- This part holds the upper end of a suspension spring, and stops the wheel's upward travel.
- It sits on a fixed vertical post, 12 mm in diameter, against the underside of a flat plate. Heights are measured down from that underside.
- The spring has a 26 mm outside diameter and 1.8 mm wire. It presses upward with 17 N, and must be kept central.
- A ball bush slides on the same post. Its top face rests 67 mm down and must be free to rise 10 mm.
- A rubber washer, 20 mm across and 3 mm thick, lies on the post between bush and part, directly under the part.
- At the stop one part may take the robot's whole weight, 300 N.
- Needed: 400 a year. Nobody will grease it.

The stop height follows from the stack: 67 less 10 of travel and 3 of rubber leaves a part 54 mm long.

Its body is 20 mm across. The spring's inside is 26 − 2 × 1.8 = 22.4 mm, so there is 1.2 mm all round: enough to move freely, and close enough to keep the spring from bowing. The body's end bears on the rubber washer. A flange 28 mm across and 3 mm thick takes the spring's end coil against the plate.

The 12.2 mm bore slips over the post. A 1 mm chamfer at the lower end leads the spring on.

Acetal is turned from rod without a tool. It runs dry against the coils and does not rust. At the chamfered end 300 N spreads over about 138 mm², or 2.2 MPa, which is little for acetal. The spring's push holds the seat against the plate, so it needs no fixing.

The part in CadQuery (millimetres):

```python
"""Spring seat. z = 0 is its lower end; the plate's underside is at z = 54."""

import cadquery as cq

THICK = 5
LEAD_IN = 0.5
CHASSIS_Z = 70
CHASSIS_TOP = CHASSIS_Z + THICK
TRAVEL = 10
BUSH_L = 57
BUSH_LEDGE = 3
WASHER_T = 3
CARRIER_Z = CHASSIS_TOP + WASHER_T + TRAVEL
BUSH_Z = CARRIER_Z + BUSH_LEDGE
POST_L = 140
DECK_Z = CHASSIS_TOP + POST_L
SEAT_D, SEAT_FLANGE, SEAT_T, SEAT_BORE = 20, 28, 3, 12.2
SEAT_Z = BUSH_Z + BUSH_L + TRAVEL + WASHER_T

length = DECK_Z - SEAT_Z
seat = (
    cq.Workplane("XY")
    .circle(SEAT_D / 2)
    .extrude(length)
    .faces("<Z")
    .edges()
    .chamfer(2 * LEAD_IN)
    .faces(">Z")
    .workplane()
    .circle(SEAT_FLANGE / 2)
    .extrude(-SEAT_T)
    .faces(">Z")
    .workplane()
    .hole(SEAT_BORE)
)

result = seat
```
